- Bottom of a laboratory dryer's welded frame. It carries the chiller and stands on four castors. 40 a year.
- Datum: x from the cabinet's middle, y back from the shroud's front, in mm. Room inside the skins: x ±240, y 10.5 to 804.
- On top: 30 mm posts at (±223.5, 40) and (±223.5, 787.5), with 30 mm rails between them.
- Underneath: castors at (±206, 80) and (±206, 710), fixing points 51.5 × 61.5 apart.
- Compressor, 211 wide: buffers with M8 studs, 140 × 190 apart about (0, 370).
- Pump feet (-90, 675) and (-90, 745); evaporator feet (-178, 625) and (-74, 625); all for M5.
- Tank legs 160 × 190 apart about (95, 660); drier leg (-171, 214).
- A drip tray covers y 540 to 768.
- Side panels' flanges lie underneath, with M4 points at (±223.5, 200) and (±223.5, 580).
- Front panel's pins rest on top, reaching back to y 20.5.
- Leaked CO2 must drain away.

Nearly everything here either welds to this plate or screws to it, so I use S235, 5 mm thick, laser-cut in one go with all its holes. It measures 477 × 787.5 mm.

The front edge lies at y 15, 10 mm ahead of the posts, so the front panel's pins have 5.5 mm of plate to rest on.

Pump and evaporator bracket get tapped M5 holes. They are then screwed down from above, and 5 mm gives six pitches of thread. The side panels' M4 holes are tapped too, because the rails above them leave no room for nuts. The compressor's M8 studs pass through 9 mm holes.

There are no castor holes. Ten of the sixteen fixing points lie under rails or posts, where a nut couldn't be reached, so the castors hang on welded studs. Tank and drier legs stand on studs as well.

CO2 is heavier than air and would collect on a closed floor. Twenty-two slots of 70 × 8 mm, beside the compressor and ahead of the drip tray, open about 120 cm².

The model, in FreeCAD:

```python
"""Floor plate."""

import FreeCAD as App
import Part
from FreeCAD import Vector

M4, M5, M8 = (4, 0.7), (5, 0.8), (8, 1.25)
CLEAR = {M8: 9}
WIDTH, DEPTH = 504, 816
SHEET = 1.5  # thickness of the skins
OVERHANG = 9
SIDE_X = WIDTH / 2 - OVERHANG
REAR_Y = DEPTH - OVERHANG
SILL_SCREW_Y = (200, 580)
BOX = 30
BOX_R = 4
FRAME_PLATE = 5
RIVET_HEAD = 1.5
FRAME_X = SIDE_X - 2 * SHEET - RIVET_HEAD
FRAME_REAR = REAR_Y - 2 * SHEET - RIVET_HEAD
PLATE_FRONT = 15
POST_X = FRAME_X - BOX / 2
VENT, VENT_X, VENT_Y, VENT_PITCH, VENTS = (70, 8), 145, 270, 20, 11  # slots in the floor let heavy gas out
POT_Y = 370
POT_FEET = (140, 190)
EVAPORATOR_X = -126
EVAPORATOR_Y = 655
STRAP_SCREWS = 104
EVAPORATOR_FEET = 30
PUMP_X = -40
PUMP_Y = 710
PUMP_SCREWS = ((-50, -35), (-50, 35))
UP = Vector(0, 0, 1)


def corners(dx, dy):
    return [Vector(sx * dx / 2, sy * dy / 2, 0) for sy in (-1, 1) for sx in (-1, 1)]


def pair(dx):
    return [Vector(s * dx / 2, 0, 0) for s in (-1, 1)]


SILL_SEATS = [Vector(s * POST_X, y, 0) for s in (-1, 1) for y in SILL_SCREW_Y]
MOUNT_SEATS = [Vector(0, POT_Y, 0) + at for at in corners(*POT_FEET)]
PUMP_FEET = [Vector(PUMP_X + x, PUMP_Y + y, 0) for x, y in PUMP_SCREWS]
BRACKET_FEET = [Vector(EVAPORATOR_X, EVAPORATOR_Y - EVAPORATOR_FEET, 0) + at for at in pair(STRAP_SCREWS)]


def through(d, spots):
    """Holes through a flat plate, at the x and y of each place."""
    return [Part.makeCylinder(d / 2, 40, at - UP * 20, UP) for at in spots]


def slot(length, width, height):
    r = width / 2
    x = length / 2 - r
    edges = [
        Part.LineSegment(Vector(-x, -r, 0), Vector(x, -r, 0)).toShape(),
        Part.Arc(Vector(x, -r, 0), Vector(x + r, 0, 0), Vector(x, r, 0)).toShape(),
        Part.LineSegment(Vector(x, r, 0), Vector(-x, r, 0)).toShape(),
        Part.Arc(Vector(-x, r, 0), Vector(-x - r, 0, 0), Vector(-x, -r, 0)).toShape(),
    ]
    return Part.Face(Part.Wire(edges)).extrude(UP * height)


def frame_plate():
    box = Part.makeBox(2 * FRAME_X, FRAME_REAR - PLATE_FRONT, FRAME_PLATE, Vector(-FRAME_X, PLATE_FRONT, 0))
    upright = [e for e in box.Edges if abs(e.Length - FRAME_PLATE) < 1e-6]
    return box.makeFillet(BOX_R, upright)


holes = through(CLEAR[M8], MOUNT_SEATS)
holes += through(M5[0], PUMP_FEET + BRACKET_FEET)
holes += through(M4[0], SILL_SEATS)

vent = slot(*VENT, FRAME_PLATE)
vents = [
    vent.translated(Vector(s * VENT_X, VENT_Y + k * VENT_PITCH, 0))
    for s in (-1, 1)
    for k in range(VENTS)
]

plate = frame_plate().cut(Part.makeCompound(holes + vents))

result = plate
Part.show(result)
```
